The lever of a drive tray plugs the drive in, unplugs it, and is pulled by a finger. Datum: pivot axis x = y = 0, x rearward, y left along the tray's front; z from the tray's underside.

- Pin 3.5; housing floor z = 2.7, roof z = 14, but 1.9 and 14.6 left of y = 4.7. Round the pin, above z = 10.8, sits a coil 4.8 across, its leg pressing forward at x = −2.6.
- Bay: front edge x = −3.6, right wall y = −5.4. Cut-out edge x = 0.3, z = 4 to 10.5; pulling in takes 50 N there.
- Opens 60 degrees, to a stop at y = 2, x = 4.2 to 7.
- Shut, it rests on the housing's rim at x = −3.6, whose right corner, at y = −5, is rounded 3.5. A sliding bolt, rear face x = −0.9, z = 4.5 to 11, reaches right to y = 45.6; the latch's face starts at y = 47.3.
- Finger load 50 N; hand force 25 N at most; levers out at least 2.5. Shut, nothing ahead of x = −11.6. Air must pass. V-0. 200,000 a year.

Reach gives the force: 47.1 mm to the tip against 7.6 to the hook's end turns 50 N at the bay into 8 N at the finger.

The worst load comes when a finger pulls against the open stop. The lug takes 50 × 47.1/5.3 = 444 N, and its root sees about 60 MPa. PC-ABS would yield, so the lever is PBT with 30% glass, V-0, injection moulded with slides for hub, bore and cam.

The face has two air windows. Ribs behind it make the bars 6.7 deep, and they carry the finger's 50 N at about 55 MPa.

The heel flares forward and outward; at 60 degrees it has pushed the tray 3.1 out of the bay. By then the hook has swung inside the wall's line, so the tray slides free. Behind the tip a keeper overlaps the bolt by 1.4, with a ramp that pushes the bolt aside on closing. The hub is cut away above z = 10.8 for the coil, and the heel is cored from below.

CAD program (FreeCAD, mm):

```python
"""Handle. The origin lies 8.6 behind the brief's pivot axis and 31.3 to its left; z and the axes' directions are the brief's."""

import math

import FreeCAD as App
import Part
from FreeCAD import Vector


def about(middle, size):
    return middle - size / 2, middle + size / 2


height = 16.5
mid_z = height / 2
vent = 3.7
vent_pitch = 4.5
draft, play = 0.6, 0.2
floor_z, roof_z = about(mid_z, 2 * vent_pitch + vent)
rib = 1.2
pivot = (-8.6, -31.3)
boss_z = (2.7, 14)  # floor and roof are thicker where they carry the pin
stop_dy = 2
pin_d = 3.5
face_x, sunk_x, plate_x = -14.3, -13.3, -12.3
face_z, inside_z = (play, height - play), (floor_z + play, roof_z - play)
chamfer_z, sill_z, head_z, brow_z = 2.7, 4.1, 12.4, 13.4
handle_end_y = 15.8
swing = 60  # in a bay that ends level with the bezel, the heel ejects the tray by 3.1, and the hook draws it in from 3.6 or more at a ratio of 7
heel_y, heel_tip = -23, (-17.6, -34.2)
heel_end = [(-17.2, -35), (-16.5, -35), (-15.1, -34.1), (-13.5, -33.6)]
heel_back = [(-13.7, -30.6), (plate_x, -28.2)]
heel_core, heel_core_z = [(-13.3, -25.6), (-12, -25.6), (-12, -31.6), (-15, -31.6)], 12.6
tag_rim, tag_depth = 0.7, 0.3
post_y, window_end_y, grip_z = (-12, -10), -22.4, 11.4
rib_depth = 1  # behind the pivot
rib_x = pivot[0] + rib_depth
hub_r, hub_bore, hub_step, hub_z, ledge_z = 3.4, pin_d + play, 1.6, (boss_z[0] + play, boss_z[1] - play), 10.8
lug = [(0, stop_dy), (6.4, stop_dy), (6.4, 1.2), (2.7, -1.8)]  # as it lies on the stop when open; long enough to bear 50 N on the handle
cam_arc = [(heel_end[3][0] - pivot[0], heel_end[3][1] - pivot[1]), (-2.5, -4.2), (0.3, -5.2)]
hub_outline = [cam_arc[0], (-3, -3.5), (hub_step, -3.5), (hub_step, 0), (rib_depth, 0), (rib_depth, 8), (-4.2, 8.8), (-5.7, 3)]
hook = [(0.4, -7.6), (2.1, -7.2), (4.1, -4.8)]
cam_z, hook_bevel, hook_r = (4.6, 9.8), 0.6, 0.3
catch_x, catch_gap, catch_overlap, catch_land, catch_ramp = -9.5, 0.3, 1.4, 0.2, 2.6
keeper_x, keeper_y = catch_x + catch_gap, 13
coil_room, coil_room_y = 2.6, 6.6


def span(x, a, b):
    """A rectangle from a[0] to a[1] and from b[0] to b[1]."""
    return across(x, [(a[0], b[0]), (a[0], b[1]), (a[1], b[1]), (a[1], b[0])])


def across(x, points):
    """Points given in y and z."""
    return [Vector(x, y, z) for y, z in points]


def level(z, points):
    """Points given in x and y."""
    return [Vector(x, y, z) for x, y in points]


def at_pivot(z, points):
    return [Vector(pivot[0] + x, pivot[1] + y, z) for x, y in points]


def polygon(points):
    return Part.Face(Part.makePolygon([*points, points[0]]))


def drafted(outline, direction):
    """Extrude an outline that runs clockwise as seen from the far end, narrowing it by the draft."""
    inset = direction.Length * math.tan(math.radians(draft))
    inward = [(b - a).cross(direction).normalize() for a, b in zip(outline, outline[1:] + outline[:1])]
    far = [
        p + direction + (m + n) * (inset / (1 + m.dot(n)))
        for p, m, n in zip(outline, inward[-1:] + inward[:-1], inward)
    ]
    walls = [[outline[i - 1], outline[i], far[i], far[i - 1]] for i in range(len(outline))]
    return Part.makeSolid(Part.makeShell([polygon(points) for points in [outline, far, *walls]]))


def face_recess(ys):
    """The shallow trough across the face, with its sloping sill."""
    profile = [(face_x, chamfer_z), (sunk_x, sill_z), (sunk_x, brow_z), (face_x, brow_z)]
    return polygon([Vector(x, ys[0], z) for x, z in profile]).extrude(Vector(0, ys[1] - ys[0], 0))


outline = Part.makePolygon(level(
    face_z[0],
    [heel_end[3], *heel_back, (plate_x, handle_end_y), (face_x, handle_end_y), (face_x, heel_y), heel_tip, *heel_end[:2]],
))
heel_arc = Part.Arc(*level(face_z[0], heel_end[1:])).toShape()
handle = Part.Face(Part.Wire([*outline.Edges, heel_arc])).extrude(Vector(0, 0, face_z[1] - face_z[0]))
handle = handle.cut(face_recess((window_end_y, handle_end_y)))

# windows, wider toward the face
plate = plate_x - face_x
flare = plate * math.tan(math.radians(draft))
for ys, zs in [((post_y[1], handle_end_y), (sill_z, grip_z)), ((window_end_y, post_y[0]), (sill_z, head_z))]:
    window = span(face_x, (ys[0] - flare, ys[1] + flare), (zs[0] - flare, zs[1] + flare))
    handle = handle.cut(drafted(window, Vector(plate, 0, 0)))

# recess for a tag on the heel
heel_top = Vector(face_x, heel_y, 0)
heel = Vector(*heel_tip, 0) - heel_top
heel_dir = heel / heel.Length
tag_ends = [heel_top + heel_dir * tag_rim, heel_top + heel_dir * (heel.Length - tag_rim)]
tag_low, tag_high = Vector(0, 0, face_z[0] + tag_rim), Vector(0, 0, face_z[1] - tag_rim)
tag = polygon([tag_ends[0] + tag_low, tag_ends[1] + tag_low, tag_ends[1] + tag_high, tag_ends[0] + tag_high])
handle = handle.cut(tag.extrude(Vector(-heel_dir.y, heel_dir.x, 0) * tag_depth))

# ribs behind the face
for ys, zs in [
    ((heel_y - rib, handle_end_y), (inside_z[0], sill_z)),
    ((heel_y - rib, handle_end_y), (head_z, inside_z[1])),
    (post_y, inside_z),
    ((keeper_y, handle_end_y), (grip_z, inside_z[1])),
]:
    handle = handle.fuse(drafted(span(plate_x, ys, zs), Vector(rib_x - plate_x, 0, 0)))

# keeper: the latch's bolt catches its front; on closing, their ramps push the latch aside
end_x = keeper_x + catch_ramp
keeper = polygon(level(
    sill_z - rib,
    [(keeper_x, keeper_y), (keeper_x, handle_end_y - play / 2), (keeper_x + catch_land, handle_end_y - play / 2),
     (end_x, handle_end_y - catch_overlap - 2 * play), (end_x, keeper_y)],
))
handle = handle.fuse(keeper.extrude(Vector(0, 0, head_z - sill_z + 2 * rib)))

# hub, and the lug that meets the bezel's stop
hub_corner = Vector(pivot[0] + hub_outline[1][0], pivot[1] + hub_outline[1][1], mid_z)
hub_height = hub_z[1] - hub_z[0]
hub = polygon(at_pivot(hub_z[0], hub_outline)).extrude(Vector(0, 0, hub_height))
hub = hub.makeFillet(hub_r, [min(hub.Edges, key=lambda e: e.CenterOfMass.distanceToPoint(hub_corner))])
hub = hub.fuse(Part.makeCylinder(hub_r, hub_height, Vector(*pivot, hub_z[1]), Vector(0, 0, -1)))
stop_lug = (
    polygon(at_pivot(hub_z[0], lug))
    .extrude(Vector(0, 0, ledge_z - hub_z[0]))
    .rotated(Vector(*pivot, 0), Vector(0, 0, 1), -swing)
)
handle = handle.fuse(hub).fuse(stop_lug)

# cam, whose hook bears in the wall of the bay
lobe, tip = pivot[1] + cam_arc[2][1], pivot[1] + hook[0][1]
cam_profile = polygon(across(
    face_x,
    [(pivot[1], cam_z[0] - play), (lobe, cam_z[0]), (tip, cam_z[0] + hook_bevel),
     (tip, cam_z[1] - hook_bevel), (lobe, cam_z[1]), (pivot[1], cam_z[1] + play)],
)).extrude(Vector(-face_x, 0, 0))
cam_edge = Part.Arc(*at_pivot(0, cam_arc)).toShape()
cam_rest = Part.makePolygon(at_pivot(0, [cam_arc[2], *hook, (0, 0), cam_arc[0]]))
cam = Part.Face(Part.Wire([cam_edge, *cam_rest.Edges])).extrude(Vector(0, 0, height))
upright = [e for e in cam.Edges if e.BoundBox.ZLength > height / 2]
upright.sort(key=lambda e: e.CenterOfMass.y)
cam = cam.makeFillet(hook_r, upright[:4]).common(cam_profile)
handle = handle.fuse(cam)

# room for the spring, bore, and coring from below
for xs, ys in [
    ((-coil_room, coil_room_y), (-coil_room, coil_room_y)),
    ((hub_step, coil_room_y), (-coil_room_y, 0)),
]:
    corner = Vector(pivot[0] + xs[0], pivot[1] + ys[0], ledge_z)
    handle = handle.cut(Part.makeBox(xs[1] - xs[0], ys[1] - ys[0], hub_z[1] - ledge_z, corner))
handle = handle.cut(Part.makeCylinder(hub_bore / 2, ledge_z, Vector(*pivot, 0)))
handle = handle.cut(drafted(level(0, heel_core), Vector(0, 0, heel_core_z)))

result = handle.removeSplitter()
Part.show(result)
```
